Lid for a robot vacuum's dust bin, taken off by hand for emptying and washing. Measure back from the bin's front edge and up from its rim.

- Bin: 132 wide, 80.5 deep, corners 5 mm.
- A catch on each side, 25.5 to 35.5 back, stands out 1.2 mm at the rim and 1.1 mm at its underside, 10.5 down.
- Foam seal on the rim, 3 wide and 1.5 thick, pressed to 1.
- In the robot, walls stand 2.3 mm outside the bin's sides, and a stop lies 2.8 up.
- The owner lifts the bin out by this lid.
- Inside, an inlet flap swings up in the front 23 mm; a filter fills the last 10 mm, to 4.5 below the rim.
- 5,000 Pa suction.
- The dust level should be visible.
- 30,000 a year.

Seeing the dust calls for a clear lid, and snapping it on and off for years calls for a tough one, so it is injection-moulded in polycarbonate.

The plate is 1.6 mm thick and ends 0.2 mm under the stop. Suction pulls it onto the seal with 5,000 Pa × 0.0106 m² = 53 N, so the snaps only have to hold it outside the robot.

A loop on each side hooks under its catch by about 0.6 mm. Its legs are 1.25 mm thick and 11.6 mm long down to the hook. Springing 0.7 mm strains them 1.5 × 1.25 × 0.7 / 11.6² = 1.0 per cent. Sharp inside corners where the four legs meet the plate's underside would double that strain or worse, and polycarbonate cracks at such notches in repeated use. So these roots are rounded to 0.5 mm, 0.4 of a leg's thickness, which holds the peak to about 1.5 per cent; polycarbonate bears about 2 in repeated use. The rounding dips less than 0.2 mm into the seal's outer edge, and the foam gives way there. In the robot, with the bin centred, the walls leave the loops less than 0.5 mm, so they stay hooked.

Two finger pockets, 44 × 12 mm and 8 mm deep, leave a 6 mm bar to pinch. They lie between flap and filter. A low rib inside the seal keeps it in place.

The model, in build123d:

```python
"""Bin lid. Comes off for emptying and washing: a loop at each side snaps over a catch on the bin, and a thumb springs it free. In the robot, the well's walls keep the loops shut. y runs back and z up; the bin's front edge lies at y = -10.5 and its rim at z = 80.5."""

import math
from build123d import *

THIN = 1.6
DRAFT, STEEP = 1, 0.6  # degrees; STEEP on tall walls
THIN_BLEND = THIN / 2
GLUE = 0.1
BIN = (-66, 66, -10.5, 70)
BIN_TOP = 80.5
BIN_LID_Z = BIN_TOP + 1
BIN_SEAL_W = 3
CATCH_Y = 20
CATCH_W = 10
CATCH_Z = 70
LOOP_LEG = 3
LOOP_T = 1.3
LOOP_LEAN = 2
LOOP_ROOT = 0.5  # radius where the loops' legs meet the plate's underside


def rect(x0, x1, y0, y1, radius=0, grow=0):
    with BuildSketch() as sketch:
        with Locations(((x0 + x1) / 2, (y0 + y1) / 2)):
            Rectangle(abs(x1 - x0) + 2 * grow, abs(y1 - y0) + 2 * grow)
        if radius:
            fillet(sketch.vertices(), radius)
    return sketch.sketch


def poly(points, radius=0):
    turn = sum(a[0] * b[1] - b[0] * a[1] for a, b in zip(points, [*points[1:], points[0]]))
    with BuildSketch() as sketch:
        Polygon(*(points if turn > 0 else points[::-1]), align=None)
        if radius:
            fillet(sketch.vertices(), radius)
    return sketch.sketch


def grown(outline, by):
    with BuildSketch() as sketch:
        add(outline)
        offset(amount=by, kind=Kind.INTERSECTION)
    return sketch.sketch


def drawn(outline, start, end, draft=DRAFT, on=Plane.XY):
    """The outline, true at start, extruded to end with its sides leaning in by the draft (out, if that is negative)."""
    solids = []
    for face in outline.faces():
        solid = Solid.extrude(face.moved(Pos(0, 0, start)), (0, 0, end - start))
        if draft:
            sides = [side for side in solid.faces() if abs(side.normal_at().Z) < 0.5]
            solid = solid.draft(sides, Plane((0, 0, start), z_dir=(0, 0, end - start)), draft)
        solids.append(on * solid)
    return Part(solids)


def pad(outline, start, end, draft=DRAFT, on=Plane.XY):
    add(drawn(outline, start, end, draft, on))


def pocket(outline, start, end, draft=DRAFT, on=Plane.XY):
    add(drawn(outline, start, end, draft, on), mode=Mode.SUBTRACT)


def inside_corners(part, *heights):
    """The sharp edges at which two faces meet in a hollow: all, or the level ones at those heights."""
    faces, corners = {}, ShapeList()
    for face in part.faces():
        for edge in face.edges():
            if not heights or any(all(abs((edge @ k).Z - z) < 0.01 for k in (0, 0.5, 1)) for z in heights):
                faces.setdefault(edge, []).append(face)
    for edge, pair in faces.items():
        first, second = pair[0].normal_at(edge @ 0.5), pair[-1].normal_at(edge @ 0.5)
        if first.get_angle(second) > 20 and part.is_inside(edge @ 0.5 + (first - second) * 0.05):
            corners.append(edge)
    return corners


def left_and_right(outline):
    return outline + outline.mirror(Plane.YZ)


LOOP_FOOT = CATCH_Z - 3


def between_loops():
    """Its upper edges are round, which leaves the legs a radius at their roots."""
    room = drawn(rect(*BIN, grow=0.1), BIN_LID_Z, LOOP_FOOT, -LOOP_LEAN).solid()
    return room.fillet(LOOP_ROOT, room.faces().sort_by(Axis.Z)[-1].edges())


def loop_lead_ins():
    foot = BIN[1] + 0.1 + (BIN_LID_Z - LOOP_FOOT) * math.tan(math.radians(LOOP_LEAN))
    return drawn(left_and_right(poly([(foot - 0.3, LOOP_FOOT), (foot + 0.7, LOOP_FOOT), (foot - 0.3, LOOP_FOOT + 2.2)])), -BIN[3], 0, 0, Plane.XZ)


grips, top = rect(-22, 22, 22, 34, 3) + rect(-22, 22, 40, 52, 3), BIN_LID_Z + THIN
half = CATCH_W / 2 + 0.3
with BuildPart() as lid:
    pad(left_and_right(rect(BIN[1] - 1, BIN[1] + LOOP_T, CATCH_Y - half - LOOP_LEG, CATCH_Y + half + LOOP_LEG)), top, LOOP_FOOT, -LOOP_LEAN)
    add(between_loops(), mode=Mode.SUBTRACT)
    pocket(left_and_right(rect(BIN[1] - 2, BIN[1] + 4, CATCH_Y - half, CATCH_Y + half)), top, CATCH_Z - 0.1, STEEP)
    add(loop_lead_ins(), mode=Mode.SUBTRACT)
    pad(rect(*BIN, 5), BIN_LID_Z, top, 0)
    pad(rect(*BIN, 2, -BIN_SEAL_W - GLUE) - rect(*BIN, 1, -BIN_SEAL_W - 1.3), BIN_LID_Z, BIN_LID_Z - 2.5, 0)
    pad(grown(grips, THIN), BIN_LID_Z, BIN_LID_Z - 8)
    pocket(grips, top, top - 8)
    fillet([corner for corner in inside_corners(lid.part, top - 8, BIN_LID_Z) if abs(corner.center().X) < 30 and 15 < corner.center().Y < 60], THIN_BLEND)

result = lid.part
```
